Oil from a pump's bearings must not creep along the shaft into the process gas. Piston rings guard the way, but they leak a little, so we want the oil flung off before it gets there. The shaft turns at 2,900 rpm.

Measure from the outer end of the seal sleeve that carries those rings. The sleeve is Ø49.6 and sits on the same Ø38 shaft seat. The bearing's inner ring, Ø44 outside, begins at 8 mm. A nut presses bearing, your piece and sleeve together, so it also sets their distance.

Around it the iron wall leaves a Ø65 room from 0 to 5.5 mm. A standing wave spring with a Ø64 bore fills the rest. An 8 mm slot at the bottom of the room drains to the sump.

Each pump has four such places: 1,200 pieces a year.

The piece is a spacer with a blade. Its hub is exactly as long as the gap, 8 mm, and passes on the nut's clamping force. At Ø44 it matches the bearing's inner ring and touches nothing that stands still.

The blade reaches Ø62, which leaves 1.5 mm to the wall of the room. At 2,900 rpm its rim pulls oil outward with (304 rad/s)² × 0.031 m = 2,900 m/s², nearly 300 times gravity. The oil flies to the wall and runs down to the slot.

On the bearing's side the blade is a cone, 3 mm thick at the root and 1 mm at the rim, so oil arriving there is led outward. The side toward the seal is flat and stands 2 mm off the wall.

It is turned from C45 tube, which saves boring out the middle. The bore's edges are broken 0.5 mm. The end faces must be parallel, since the bearing is pressed against one of them.

The part in build123d (millimetres):

```python
"""Oil thrower."""

import collections
from build123d import *

Chamfer = collections.namedtuple("Chamfer", "size")
BREAK = Chamfer(0.5)
SLEEVE_BORE = 38
THROWER_D = 62
ABUT_D = 44
THROWER_AT, THROWER_EDGE, THROWER_ROOT = 2, 1, 3  # its blade
BEARING_AT = 38
PLATE_T = 30


def outline(points, plane=Plane.XZ):
    """A sketch through corners (u, v). A third item is the corner's radius, or its Chamfer."""
    with BuildSketch(plane) as sketch:
        Polygon(*[p[:2] for p in points], align=None)
        for u, v, edge in (p for p in points if len(p) == 3):
            corner = sketch.vertices().sort_by_distance((u, v, 0))[0]
            if isinstance(edge, Chamfer):
                chamfer(corner, edge.size)
            else:
                fillet(corner, edge)
    return sketch.sketch


def turn(*points, mode=Mode.ADD):
    """Revolves a half section of (radius, z) about Z."""
    revolve(outline(points), Axis.Z, mode=mode)


a, hub, r, length = SLEEVE_BORE / 2, ABUT_D / 2, THROWER_D / 2, BEARING_AT - PLATE_T
with BuildPart() as thrower:
    turn((a, 0, BREAK), (hub, 0), (hub, THROWER_AT), (r, THROWER_AT), (r, THROWER_AT + THROWER_EDGE),
         (hub, THROWER_AT + THROWER_ROOT), (hub, length), (a, length, BREAK))

result = thrower.part
```
